Please design the front half of a robot forearm's skin. Together with a rear half it also carries the hand, and your half takes 3.5 N m of bending. It has to come off forwards while the forearm stays on the robot.

Heights count from the lower edge, angles from the front. A flange, 97 mm in diameter, fills the bottom 11 mm. A wrist cap of the same diameter reaches from 213 to 258 mm, where the skin ends. Both have M3 threads at ±10° and ±80°, at heights of 5.5 and 218 mm. Everything between them stays within 97 mm.

A round boss on the cap, 24 mm across, has its axis 50 mm from the forearm's and reaches down to 237.3 mm. Two M5 set screws at ±60°, 4 mm up, are put in and tightened from outside. We build 50 a year, for dry rooms.

The skin is a half cylinder with cut-outs, so I cut it flat by laser from 1.5 mm 5052 sheet, roll it to a 97 mm bore and anodise it. No forming tool is needed for 50 a year.

A half shell of this size has a section modulus of about 1,700 mm³ on its weak axis, so 3.5 N m gives 2 MPa. Strength doesn't set the sheet.

It stops just short of 180°, which leaves a 0.3 mm seam on each side between the halves. The notch for the boss is open at the top and 24.4 mm wide at its narrowest, so the shell can be drawn off forwards past the boss. It ends 0.2 mm below it.

Eight 3.4 mm holes take the M3 screws, and two of 5.5 mm let the set screws through. The cut edges of the outline and the notch are broken by 0.3 mm, because people handle the shell at every service.

The model, in CadQuery:

```python
"""Sleeve."""

import math
import cadquery as cq

CAP_SKIRT = 45
BOSS_D = 24
BOSS_H = 20.7
SLEEVE_D, SLEEVE_T, SEAM = 100, 1.5, 0.3  # two half shells, which meet at the sides
SLEEVE_BORE, SLEEVE_EDGE = SLEEVE_D - 2 * SLEEVE_T, 0.3  # its cut edges are broken so much
ARM_FACE = 7
ADAPTER_T = 10
LOCK_SCREWS = (90, 210, 330)
LOCK_Z = 12
LOCK_HOLE = 5.5
FLANGE_FOOT, FLANGE_TOP = ARM_FACE + 1, ARM_FACE + ADAPTER_T + 2
M3_CLEAR = 3.4
BAY_H, TOWER_FOOT, TIER_H, TIERS, HEAD_CLEAR, HEAD_T = 39, 4, 39, 4, 3, 10  # the stack between flange and cap; the upper screws lie half of HEAD_T above the cap's lower edge
TOWER_Z, TOWER_H = FLANGE_TOP + BAY_H, TOWER_FOOT + TIERS * TIER_H
RIM = TOWER_Z + TOWER_H + HEAD_CLEAR + CAP_SKIRT
SIDES = (0, 90, 180, 270)
SLEEVE_SCREWS = [(side + turn) % 360 for side in SIDES for turn in (-10, 10)]  # into the flange and into the cap
SLEEVE_SCREW_Z = (FLANGE_FOOT + 5.5, RIM - CAP_SKIRT + HEAD_T / 2)
NOTCH_PLAY = 0.2  # the front shell's notch round the boss


def sin(degrees):
    return math.sin(math.radians(degrees))


def cos(degrees):
    return math.cos(math.radians(degrees))


def polar(r, degrees, z=0):
    return (r * cos(degrees), r * sin(degrees), z)


SHELL_TURN = 180 - math.degrees(2 * SEAM / SLEEVE_D)
NOTCH_TURN = 2 * math.degrees(math.asin((BOSS_D + 2 * NOTCH_PLAY) / SLEEVE_BORE))


def shell_holes(middle):
    """(heading, z, diameter) of the round holes in the half shell about that heading."""
    holes = [(turn, z, M3_CLEAR) for turn in SLEEVE_SCREWS for z in SLEEVE_SCREW_Z] + [(turn, LOCK_Z, LOCK_HOLE) for turn in LOCK_SCREWS]
    return [hole for hole in holes if abs(hole[0] - middle) < 90]


def sector(middle, turn, r, z):
    """A piece of a tube's wall, with radial sides."""
    return (
        cq.Workplane("XZ")
        .polyline([(r[0], z[0]), (r[1], z[0]), (r[1], z[1]), (r[0], z[1])])
        .close()
        .revolve(turn, (0, 0, 0), (0, 1, 0))
        .rotate((0, 0, 0), (0, 0, 1), middle - turn / 2)
    )


def half_shell(middle, *openings):
    """Z counts from 8 mm under the shell's lower edge; the front is at 270 degrees, toward -Y. Screwed to flange and cap, the two shells carry the hand; each comes off sideways, with the hand on the arm."""
    r = (SLEEVE_BORE / 2, SLEEVE_D / 2)
    shell = sector(middle, SHELL_TURN, r, (FLANGE_FOOT, RIM))
    for opening in openings:
        shell = shell.cut(opening)
    shell = shell.faces("%CYLINDER").edges().chamfer(SLEEVE_EDGE)
    for turn, z, d in shell_holes(middle):
        plane = cq.Plane(origin=polar(r[0] - 1, turn, z), xDir=(0, 0, 1), normal=polar(1, turn))
        shell = shell.cut(cq.Workplane(plane).circle(d / 2).extrude(SLEEVE_T + 2))
    return shell


result = half_shell(270, sector(270, NOTCH_TURN, (45, 55), (RIM - BOSS_H - NOTCH_PLAY, RIM + 1)))
```
